Eight loose rollers on each side of a tilt stage need something to space them and keep them at their slant.

- Rollers: 3 mm diameter, 2.8 mm long, axes alternately at +45° and -45° across the track, centred on an arc of 89.25 mm radius.
- They run between two grooved rails whose faces are 1.5 mm apart. The rails end 32.5 mm either side of the middle.
- Screw heads close the grooves at the rail ends but leave 2 mm free between them.
- Above and below, other parts leave free the space between radii 84.5 and 94.9.
- The table tilts ±10° and the rollers travel half as far. None may reach a screw head.
- Rollers and cage are slid in as one unit, so no roller may drop out.
- Greased, dry room, 1,000 a year.

The 1.5 mm gap decides the form: a flat curved strip, laser-cut from 1.2 mm brass C260. It also passes between the screw heads with 0.4 mm on each side. At 7 mm wide it keeps at least 1.25 mm from the parts above and below.

Seen along the arc, a roller at 45° is (3 + 2.8) / sqrt(2) = 4.1 mm tall, so each window is 4.4 mm high and 3.2 mm long. At 6 mm spacing the webs are 2.8 mm, more than twice the sheet's thickness.

The outer rollers sit 13.5° from the middle. At full tilt they move 5° further, to 28.3 mm, and their edge is still 2.7 mm short of the rail's end. That leaves room for some creep.

Small lips, staked in from both faces with a punch, hold each roller in its window and at its slant. Brass is soft enough for that.

CAD program (CadQuery, mm):

```python
"""Lower cage."""

from math import cos, degrees, radians, sin, sqrt
import cadquery as cq

RAIL = 8.5
ROLLERS = 8
ROLLER_PITCH = 6
CAGE_T, CAGE_W, CAGE_WINDOW = 1.2, 7, (3.2, 4.4)
CAGE_LIP, STAKE_W, STAKE_R = 0.55, 0.5, 2.65  # lips staked in from both faces keep each roller in its window and at its slant

seam = 94.5
race = seam - 1 - RAIL / 2
rollers = [degrees((i - (ROLLERS - 1) / 2) * ROLLER_PITCH / race) for i in range(ROLLERS)]
cage_angle = rollers[-1] + 1

# Each lip is the metal of the punch's notch beside it
width, height = CAGE_WINDOW
lips = (
    cq.Workplane("YZ")
    .rarray(CAGE_T, height, 2, 2)
    .polygon(4, 2 * CAGE_LIP)
    .extrude(STAKE_W / 2, both=True)
)
notches = (
    cq.Workplane("YZ")
    .rarray(CAGE_T, 2 * STAKE_R, 2, 2)
    .polygon(4, 2 * CAGE_LIP / sqrt(2))
    .extrude(STAKE_W / 2, both=True)
)
window = cq.Workplane("XY").box(width, CAGE_T, height).cut(lips).union(notches)

# Curved slot along the race, with round ends
inner, outer = race - CAGE_W / 2, race + CAGE_W / 2
s, c = sin(radians(cage_angle)), cos(radians(cage_angle))
tip_x, tip_z = race * s + CAGE_W / 2 * c, -race * c + CAGE_W / 2 * s
cage = (
    cq.Workplane("XZ")
    .moveTo(-outer * s, -outer * c)
    .threePointArc((0, -outer), (outer * s, -outer * c))
    .threePointArc((tip_x, tip_z), (inner * s, -inner * c))
    .threePointArc((0, -inner), (-inner * s, -inner * c))
    .threePointArc((-tip_x, tip_z), (-outer * s, -outer * c))
    .close()
    .extrude(CAGE_T / 2, both=True)
)
for a in rollers:
    cage = cage.cut(window.translate((0, 0, -race)).rotate((0, 0, 0), (0, 1, 0), a))

result = cage
```
